Under each of a drone's four lift motors a seat lifts the motor 14.5 mm above its arm's platform and shelters the plug of its wires; 600 are needed a year, for use in light rain. From the motor's underside as zero, the motor has a recess 39 mm across and 3.5 deep with four M3 threads on a 25 mm circle, wire and air openings between them, a nylon grommet for a 6.5 mm hole round the wires, and a 9 mm shaft clip at its centre; the platform has four M2.5 clearance holes on a 39 mm circle, in line with the M3 threads, round a 23.5 mm opening into a pocket 14.5 deep, which the wires and some air reach through the arm. The plug and its socket, 13.6 x 5 mm and 20 long together, lie aslant below at 45 degrees, the socket in that pocket and the plug above it, up to 5.5 mm short of the motor's underside, a post stands 23.3 mm from the axis, and the motor pulls up with 21 N and twists with 0.5 N m.

Each platform screw sees only 21/4 = 5 N of pull and 0.5 / 0.0195 / 4 = 6 N sideways, so the seat can be a thin cup. I turn it from 6061-T6 at 46 mm across, then hollow and drill it on the mill. The wall is 1.2 mm.

A raised pilot, 38.9 mm across and 3.5 high, centres the motor and carries it; the rim stays 0.2 mm clear, so only one face bears. Inside, the middle is bored out to a 2 mm roof, which gives the plug its room and the M3 heads their seat.

Four lobes inside the wall take the M2.5 threads, 7 mm deep and entered from below, so the motor comes off with its seat. The roof has a 12 mm hole for the shaft clip and four of 6.5 mm: one for the wires, three for cooling air.

The part in FreeCAD (millimetres):

```python
"""Motor seat."""

import math
import FreeCAD as App
import Part
from FreeCAD import Vector

ARM_Z = 110  # plane of the arm tubes
CLEAR = {2.5: 2.9, 3: 3.4}  # clearance holes
PLATFORM_Z = (7.5, 9.5)
MOTOR_Z, MOTOR_D = 134, 46
SEAT_WALL, SEAT_TOP, SEAT_ROOF, SEAT_HOLE, SEAT_SCREW_R, SEAT_LOBE_R, SEAT_THREAD = 1.2, 2, -1.8, 12, 19.5, 3.2, (7, 9)
BASE_RECESS = (39, 3.5)
SEAT_ROOM = 34.5
MOTOR_SCREW_R = 12.5
MOTOR_LEAD_D = 6.5
SEAT_Z = ARM_Z + PLATFORM_Z[1] - MOTOR_Z


def polar(r, angle, z=0):
    return Vector(r * math.cos(math.radians(angle)), r * math.sin(math.radians(angle)), z)


def circle_of(count, r, start=0):
    return [polar(r, start + k * 360 / count) for k in range(count)]


def holes(shape, d, start, end, spots=(Vector(0, 0, 0),)):
    """Cuts round holes between two heights."""
    return shape.cut([Part.makeCylinder(d / 2, end - start, Vector(p.x, p.y, start)) for p in spots])


def spin(profile):
    """Revolves a profile of (radius, z) corners about z."""
    points = [Vector(x, 0, z) for x, z in profile]
    face = Part.Face(Part.makePolygon(points + points[:1]))
    return face.revolve(Vector(0, 0, 0), Vector(0, 0, 1), 360)


def seat_room(wall, lobe_at, lobe_r, fillet_r, z):
    """The round room around four screw lobes, with fillets where the lobes meet the wall."""
    centre_r = wall - fillet_r
    turn = math.degrees(math.acos((centre_r**2 + lobe_at**2 - (fillet_r + lobe_r)**2) / (2 * centre_r * lobe_at)))
    edges = []
    for angle in (45, 135, 225, 315):
        lobe = polar(lobe_at, angle, z)
        sides = []
        for side in (angle - turn, angle + turn):
            centre, on_wall = polar(centre_r, side, z), polar(wall, side, z)
            on_lobe = lobe + (centre - lobe) * (lobe_r / (lobe_r + fillet_r))
            middle = centre + ((on_wall - centre) + (on_lobe - centre)).normalize() * fillet_r
            sides.append((on_wall, middle, on_lobe))
        first, last = sides
        edges += [
            Part.Arc(*first).toShape(),
            Part.Arc(first[2], polar(lobe_at - lobe_r, angle, z), last[2]).toShape(),
            Part.Arc(last[2], last[1], last[0]).toShape(),
            Part.Arc(last[0], polar(wall, angle + 45, z), polar(wall, angle + 90 - turn, z)).toShape(),
        ]
    return Part.Face(Part.Wire(edges))


SEAT_SCREWS = circle_of(4, SEAT_SCREW_R, 45)
MOTOR_SCREWS = circle_of(4, MOTOR_SCREW_R, 45)
MOTOR_VENTS = circle_of(4, MOTOR_SCREW_R)  # one takes the wires, and the others let in air

r, (pilot, high) = MOTOR_D / 2, BASE_RECESS
part = spin([(0, SEAT_Z), (r - 0.4, SEAT_Z), (r, SEAT_Z + 0.4), (r, -0.6), (r - 0.4, -0.2), (pilot / 2 - 0.04, -0.2), (pilot / 2 - 0.04, high - 0.6), (pilot / 2 - 0.64, high), (0, high)])
room = seat_room(r - SEAT_WALL, SEAT_SCREW_R + 0.8, SEAT_LOBE_R, 3.2, SEAT_Z)
part = part.cut(room.extrude(Vector(0, 0, SEAT_ROOF - SEAT_Z)))
part = holes(part, SEAT_ROOM, SEAT_Z, high - SEAT_TOP)
part = holes(part, SEAT_HOLE, 0, high)
part = holes(part, CLEAR[3], 0, high, MOTOR_SCREWS)
part = holes(part, MOTOR_LEAD_D, 0, high, MOTOR_VENTS)
part = holes(part, 2.5, SEAT_Z, SEAT_Z + SEAT_THREAD[0], SEAT_SCREWS)
part = holes(part, 2.05, SEAT_Z, SEAT_Z + SEAT_THREAD[1], SEAT_SCREWS)

result = part.removeSplitter()
Part.show(result)
```
